This is the lowest crosspiece in the front of a battery cabinet's frame, just inside the door. It joins the two front posts, whose inner faces stand 420 mm either side of the middle.

Heights are from the sole on which it lies. The door's gasket presses on its front face between 22 and 32 mm. The pivot of the door's stay, 22 mm thick, stands on its top at 40 mm, 180 mm right of the middle and 20 mm behind the front face. In a 15 m/s wind the stay's arm pulls on that pivot with 1.2 kN, forward and to the right, 51 mm above the sole.

A 13.3 mm battery cable runs along the rear face at 20 mm and is to be tied 350 and 190 mm right of the middle.

Expect rain at the door and -20 to +40 °C. The yearly number is 500.

The sill has to hold the posts together, give the gasket a flat face and take the stay's pull. A closed tube does all three and also resists the twist from a pull above its top. I use 40 x 40 x 3 mm S235 tube, sawn to 840 mm to fit between the posts, welded and coated with the frame.

Its 40 mm height puts the stay's pivot where it belongs, and leaves only 11 mm from the sill's top to the arm's middle.

If the whole 1.2 kN pulled forward on a sill free to turn at its ends, it would give 1,200 N x 240 x 600 / 840 mm = 206 N m. The section is weakest at the tie holes, with about 3,900 mm³, so the stress is 53 MPa.

The cable needs only two pairs of 5.5 mm holes in the rear wall. Each pair lies 5 mm above and below the cable's line, so a tie passes through the tube and round the cable.

The part in OpenSCAD (millimetres):

```openscad
// Front sill.

$fn = 96;

FRAME_W = 920;
TUBE = 40;
TUBE_WALL = 3;
BAY = FRAME_W / 2 - TUBE;  // half the clear width
TIE_HOLE = 5.5;
TIE_HOLES_APART = 10;
SILL_TIES = [350, 190];
eps = 0.01;

module rounded(w, h, r) {
    offset(r = r)
        square([w - 2 * r, h - 2 * r], center = true);
}

// A round-cornered length of tube along X, centred on the origin.
module box_tube(w, h, wall, length) {
    rotate([90, 0, 90])
        linear_extrude(height = length, center = true)
            difference() {
                rounded(w, h, 1.5 * wall);
                rounded(w - 2 * wall, h - 2 * wall, 0.5 * wall);
            }
}

// The two holes beside every tie, through the +Y wall.
module tie_holes() {
    for (x = SILL_TIES, side = [-1, 1])
        translate([x, TUBE / 2 + eps, side * TIE_HOLES_APART / 2])
            rotate([90, 0, 0])
                cylinder(d = TIE_HOLE, h = TUBE_WALL + 2 * eps);
}

module make_end_rail() {
    box_tube(TUBE, TUBE, TUBE_WALL, 2 * BAY);
}

module sill() {
    difference() {
        make_end_rail();
        tie_holes();
    }
}

sill();
```
